For a robot's roll axis, a servo motor drives a toothed belt that runs well ahead of the motor's face. Take that face as zero. The shaft is 19 mm thick and 35 mm long, with a 6 mm key from 6 to 34 mm that stands 2.5 mm out. The belt is HTD 5M, 9 mm wide, and runs between 52 and 63 mm. Its other pulley has 64 teeth and a flange only on the far side; the ratio must be about 1.7 to 1, slowing down. The motor goes in with the pulley already on it, through a 72 mm hole, and the belt is hooked on afterwards from the far end. Expect 6 N m at the peaks and 6,000 rpm. The room is dry. 1,500 a year.

With 64 teeth on the other pulley, 38 teeth give 1.68 to 1. They measure 59 mm over the tips, and the single flange 64 mm, so the pulley passes the 72 mm hole. The flange is on the motor's side. The far end stays open for hooking on the belt, and the other pulley's flange stops it there.

The belt runs 17 mm beyond the end of the shaft, so a hub of 32 mm reaches back from the teeth and grips the shaft from 5 mm onward. At 6 N m the belt pulls with 200 N and bends the hub where the shaft ends by only 200 × 22.5 / 2,800 = 2 MPa. Turned 6061-T6 is ample.

The keyway is 6.05 mm wide, so the pulley slides on by hand. One M4 set screw clamps it.

CAD program (CadQuery, mm):

```python
"""Roll motor pulley."""

import math
import cadquery as cq

KEYWAY_PLAY = 0.05  # the wrist motors' pulleys slide on by hand, D10 over a key of h9, and a set screw clamps each

SHAFT, KEY = 19, 6
KEYWAY_DEPTH = 3.3 if KEY == 10 else 2.8  # DIN 6885, depth of the hub's keyway

# HTD 430-5M-9
PITCH, BELT_TEETH, SMALL, LARGE = 5, 86, 38, 64
LAND, GROOVE, DEEP = 0.57, 3, 2.2


def belt_lay():
    """Pitch radius of the small pulley, and the angle of a groove on it."""
    r1, r2 = (n * PITCH / math.tau for n in (SMALL, LARGE))
    slant = 0
    for _ in range(20):
        centres = (PITCH * BELT_TEETH - math.pi * (r1 + r2) - 2 * slant * (r2 - r1)) / (2 * math.cos(slant))
        slant = math.asin((r2 - r1) / centres)
    return r1, 90 + math.degrees(slant + PITCH / 2 / r1)


PLATE_BACK = 80
ROLL_PULLEY_AT = 126
SLIDE_T = 6
MOTOR_FACE = PLATE_BACK - SLIDE_T

MOTOR_HUB, HUB_FROM, PULLEY_FACE = 32, 5, 11
EDGE = 0.4  # lead-in chamfer on each square outside corner

teeth_from = ROLL_PULLEY_AT - MOTOR_FACE
end = teeth_from + PULLEY_FACE
pitch_radius, groove_angle = belt_lay()
tip = pitch_radius - LAND
rim = math.floor(tip + 3)
bore, hub = SHAFT / 2, MOTOR_HUB / 2

profile = [
    (bore, HUB_FROM + EDGE),
    (bore + EDGE, HUB_FROM),
    (hub - EDGE, HUB_FROM),
    (hub, HUB_FROM + EDGE),
    (hub, teeth_from - 2),
    (rim - EDGE, teeth_from - 2),
    (rim, teeth_from - 2 + EDGE),
    (rim, teeth_from - EDGE),
    (rim - EDGE, teeth_from),
    (tip, teeth_from),
    (tip, end - EDGE),
    (tip - EDGE, end),
    (bore + EDGE, end),
    (bore, end - EDGE),
]
pulley = cq.Workplane("XZ").polyline(profile).close().revolve(360, (0, 0, 0), (0, 1, 0))

# belt grooves, round at the floor and open at the tip
floor = tip - DEEP + GROOVE / 2
grooves = (
    cq.Workplane("XY", origin=(0, 0, teeth_from))
    .polarArray(floor + DEEP / 2, groove_angle, 360, SMALL)
    .slot2D(DEEP + GROOVE, GROOVE)
    .extrude(PULLEY_FACE + 1)
)
pulley = pulley.cut(grooves)

# DIN 6885 keyway on +x
keyway = cq.Workplane("XY").box(
    bore + KEYWAY_DEPTH, KEY + KEYWAY_PLAY, end + 1, centered=(False, True, False)
)
pulley = pulley.cut(keyway)

# set screw tap, M4
set_screw = cq.Workplane("YZ", origin=(-hub, 0, 10)).circle(4 / 2).extrude(hub - bore + 0.5)
pulley = pulley.cut(set_screw)

result = pulley
```
